Two of these lift a loaded Euro pallet from below, each inside one of its fork openings. From the middle of its top face, the opening runs from 132.5 mm on one side to 95 mm on the other and is 100 mm high. The pallet bears on it through three cross boards, centred at y −527, 0 and 527 mm. Lifting carriages with heads 100 mm wide support it at y −288 and 456, each with four M6 screws 50 mm apart across and 88 mm along. A shroud 132 mm wide hangs against its underside on four M4 screws at x ±50, y ±165. Tapered noses continue it from y ±547. With the load off centre it carries 7.3 kN, and nothing may stand above its top. 300 a year, for indoor use.

The worst place is the front overhang. If an end board takes a third of the load, 2.4 kN acts 239 mm beyond the front carriage's centre, which makes 580 N m.

A channel of 5 mm S235, open downward, 154 mm wide and 40 mm deep, has a section modulus of about 4,200 mm³ with the screw holes taken out. The stress is 138 MPa against a yield of 235. The legs give most of that stiffness. They also overlap the shroud's top with 6 mm of room on each side.

The width leaves 18 mm in the opening on the tighter side. All twelve screws go in from above and are countersunk, so the top stays flat; an M6 head is 3.7 mm deep and fits in the sheet. The blank is laser-cut and takes two bends.

The part in FreeCAD (millimetres):

```python
"""Beam."""

import FreeCAD as App
import Part
from FreeCAD import Vector

BEAM_W = 154
BEAM_H = 40
BEAM_T = 5
BEAM_Y = 547
BEAM_HOLES, SHROUD_SCREWS = (50, 88), (100, 330)
SCREW_Y = (-288, 456)
CLEAR = {3: 3.4, 4: 4.5, 5: 5.5, 6: 6.6, 8: 9, 10: 11}
HEADS = {
    "ISO10642": {4: (8.96, 2.48, 2.5), 5: (11.2, 3.1, 3), 6: (13.44, 3.72, 4), 10: (22.4, 6.2, 6)},
}
ACROSS = (-1, 1)
DOWN = Vector(0, 0, -1)


def corners(w, h):
    """The corners of a hole pattern."""
    return [(sx * w / 2, sy * h / 2) for sx in ACROSS for sy in ACROSS]


def rounded_block(w, top, radius):
    """A block along the beam, from its open side up to top, with its two long upper edges rounded."""
    block = Part.makeBox(w, 2 * BEAM_Y, BEAM_H + top, Vector(-w / 2, -BEAM_Y, -BEAM_H))
    edges = [
        e for e in block.Edges
        if abs(e.CenterOfMass.z - top) < 1e-6 and abs(e.CenterOfMass.y) < 1e-6
    ]
    return block.makeFillet(radius, edges)


def level(points, z):
    return [Vector(x, y, z) for x, y in points]


def bore(shape, spots, d, depth):
    return shape.cut([Part.makeCylinder(d / 2, depth, p, DOWN) for p in spots])


def sink(shape, spots, d, depth):
    """A through hole for an ISO 10642 screw."""
    head = HEADS["ISO10642"][d][0]
    shape = bore(shape, spots, CLEAR[d], depth)
    return shape.cut([
        Part.makeCone(head / 2, CLEAR[d] / 2, (head - CLEAR[d]) / 2, p, DOWN) for p in spots
    ])


BEAM_BOLTS = [(x, centre + y) for centre in SCREW_Y for x, y in corners(*BEAM_HOLES)]

outside = rounded_block(BEAM_W, 0, 2 * BEAM_T)
inside = rounded_block(BEAM_W - 2 * BEAM_T, -BEAM_T, BEAM_T)
beam = outside.cut(inside)
beam = sink(beam, level(BEAM_BOLTS, 0), 6, BEAM_T)
beam = sink(beam, level(corners(*SHROUD_SCREWS), 0), 4, BEAM_T)

result = beam
Part.show(result)
```
